Drivers hold a card against this cover to start charging. It closes a window in the steel front of an outdoor post and carries the reader's circuit board behind it.

Origin: the window's centre, in the steel's outer face. The steel is 1.5 mm thick and the window 51 mm wide and 92 mm high, with 5 mm corner radii. Threads for two M4 button-head screws, heads 7.6 mm across, lie 60 mm above and below the centre.

The board is 44 x 78 x 1.6 mm, with four holes for 2.2 mm tapping screws on 32 x 66 mm. It must pass the window together with the cover, and its front should lie 2 mm behind the steel's outer face, so that the steel does not screen it.

A 3 mm foam gasket round the window wants squeezing to 2 mm, and then presses at 30 kPa on some 3,300 mm². The post must reach IP54 and IK10, a 20 J blow, from -30 to +50 °C. 2,000 a year.

Radio has to pass and vandals must not, so the cover is polycarbonate, moulded, 5.5 mm thick outside. Over the board 3.5 mm of wall remains.

The outline is 142 mm high and 73 mm wide, narrowing to 53 mm at the ends. A 2 mm deep recess holds the foam, and a 2 mm rim hides its edge. Pads 12 mm across round the screws bear on the steel, so tightening cannot crush the foam below 2 mm. The screw heads sit in 9 mm recesses.

Between screws 120 mm apart the foam pushes with 3,300 x 0.03 = 100 N. Two ribs, 86 mm long and 14 mm deep, keep the cover flat against it. They pass the window with 1 mm at each side, and the board lies between them.

Four bosses reach 2 mm behind the steel's outer face and hold the board there. Their pilot holes stop 2 mm short of the front. The gate is on a hidden post below the board, so the face shows no mark. Side walls have 1° of draft.

The model, in FreeCAD:

```python
"""Reader cover."""

import math

import FreeCAD as App
import Part
from FreeCAD import Vector

READER_W, READER_END_W, READER_H, READER_R = 73, 53, 142, 14
READER_SCREW_PITCH, READER_RECESS = 120, 9
READER_T, READER_RIM, READER_SEAT = 5.5, 2, 2.8  # SEAT: under the screw heads
READER_BOSSES = (32, 66)
READER_BOSS_L = 2
READER_BOSS, READER_PAD_D = (5, 1.8), 12  # outside and pilot hole; round each fixing screw
READER_RIB, READER_RIB_PITCH, READER_RIB_L = (86, 1.8), 47, 12  # two ribs pass the window and keep the cover flat on its gasket
READER_GASKET_ROOM = 2
DRAFT, FINE_DRAFT = 1, 0.6  # degrees
ROOT_R = 0.6
GATE_POST_D = 2.6
READER_GATE_AT = (0, -42)


def slope(length, angle=DRAFT):
    return abs(length) * math.tan(math.radians(angle))


def boss(d, root, tip, angle=DRAFT):
    """A drafted round boss or core pin along z, d across at its tip."""
    return Part.makeCone(d / 2 + slope(tip - root, angle), d / 2, abs(tip - root), Vector(0, 0, root), Vector(0, 0, tip - root))


def core_pin(d, root, tip):
    """The round-nosed pin that cores a pilot hole."""
    pin = boss(d, root, tip, FINE_DRAFT)
    return pin.makeFillet(ROOT_R, [e for e in pin.Edges if abs(e.CenterOfMass.z - tip) < 0.01])


def roots(solid, *levels):
    """The inside corners where walls, ribs and bosses stand on the flat faces at those heights."""
    return [e for e in solid.Edges if any(abs(e.BoundBox.ZMin - z) < 0.01 and abs(e.BoundBox.ZMax - z) < 0.01 for z in levels)]


def barrel_outline(inset=0, z=0):
    bulge = (READER_W - READER_END_W) / 2
    side_r = ((READER_H / 2) ** 2 + bulge ** 2) / (2 * bulge)

    # centre of the corner arc, and the angle at which it meets the side
    cy = READER_H / 2 - READER_R
    angle = math.asin(cy / (side_r - READER_R))
    cx = READER_W / 2 - side_r + (side_r - READER_R) * math.cos(angle)
    middle = (angle + math.pi / 2) / 2

    r = READER_R - inset
    w, h = READER_W / 2 - inset, READER_H / 2 - inset
    x, y = cx + r * math.cos(angle), cy + r * math.sin(angle)
    mx, my = cx + r * math.cos(middle), cy + r * math.sin(middle)
    curves = [
        Part.Arc(Vector(x, -y, z), Vector(w, 0, z), Vector(x, y, z)),
        Part.Arc(Vector(x, y, z), Vector(mx, my, z), Vector(cx, h, z)),
        Part.LineSegment(Vector(cx, h, z), Vector(-cx, h, z)),
        Part.Arc(Vector(-cx, h, z), Vector(-mx, my, z), Vector(-x, y, z)),
        Part.Arc(Vector(-x, y, z), Vector(-w, 0, z), Vector(-x, -y, z)),
        Part.Arc(Vector(-x, -y, z), Vector(-mx, -my, z), Vector(-cx, -h, z)),
        Part.LineSegment(Vector(-cx, -h, z), Vector(cx, -h, z)),
        Part.Arc(Vector(cx, -h, z), Vector(mx, -my, z), Vector(x, -y, z)),
    ]
    return Part.Wire([c.toShape() for c in curves])


def rib_outline(z, grow=0):
    length, width = READER_RIB
    y = (length - width) / 2
    r = width / 2 + grow
    curves = [
        Part.Arc(Vector(r, y, z), Vector(0, y + r, z), Vector(-r, y, z)),
        Part.LineSegment(Vector(-r, y, z), Vector(-r, -y, z)),
        Part.Arc(Vector(-r, -y, z), Vector(0, -y - r, z), Vector(r, -y, z)),
        Part.LineSegment(Vector(r, -y, z), Vector(r, y, z)),
    ]
    return Part.Wire([c.toShape() for c in curves])


cover = Part.makeLoft([barrel_outline(), barrel_outline(slope(READER_T), READER_T)], True, True)
cover = cover.makeFillet(READER_RIM, [e for e in cover.Edges if e.BoundBox.ZMin > READER_T - 0.01])
cover = cover.cut(Part.Face(barrel_outline(READER_RIM)).extrude(Vector(0, 0, READER_GASKET_ROOM)))

added, holes = [], []
for y in (-READER_SCREW_PITCH / 2, READER_SCREW_PITCH / 2):
    added.append(Part.makeCylinder(READER_PAD_D / 2, READER_GASKET_ROOM, Vector(0, y, 0)))  # bears on the steel and limits the squeeze
    holes.append(Part.makeCylinder(2.25, READER_SEAT, Vector(0, y, 0)))
    holes.append(Part.makeCone(READER_RECESS / 2 - 0.2, READER_RECESS / 2, READER_T - READER_SEAT, Vector(0, y, READER_SEAT)))

for x in (-READER_BOSSES[0] / 2, READER_BOSSES[0] / 2):
    for y in (-READER_BOSSES[1] / 2, READER_BOSSES[1] / 2):
        added.append(boss(READER_BOSS[0], READER_GASKET_ROOM, -READER_BOSS_L).translated(Vector(x, y, 0)))
        holes.append(core_pin(READER_BOSS[1], -READER_BOSS_L, READER_T - READER_RIM).translated(Vector(x, y, 0)))

added.append(boss(GATE_POST_D, READER_GASKET_ROOM, -READER_RIB_L).translated(Vector(*READER_GATE_AT, 0)))

rib_growth = slope(READER_RIB_L + READER_GASKET_ROOM, FINE_DRAFT)
rib = Part.makeLoft([rib_outline(-READER_RIB_L), rib_outline(READER_GASKET_ROOM, rib_growth)], True, True)
for x in (-READER_RIB_PITCH / 2, READER_RIB_PITCH / 2):
    added.append(rib.translated(Vector(x, 0, 0)))

cover = cover.multiFuse(added).removeSplitter()
cover = cover.cut(holes).removeSplitter()
cover = cover.makeFillet(ROOT_R, roots(cover, READER_GASKET_ROOM))

result = cover
Part.show(result)
```
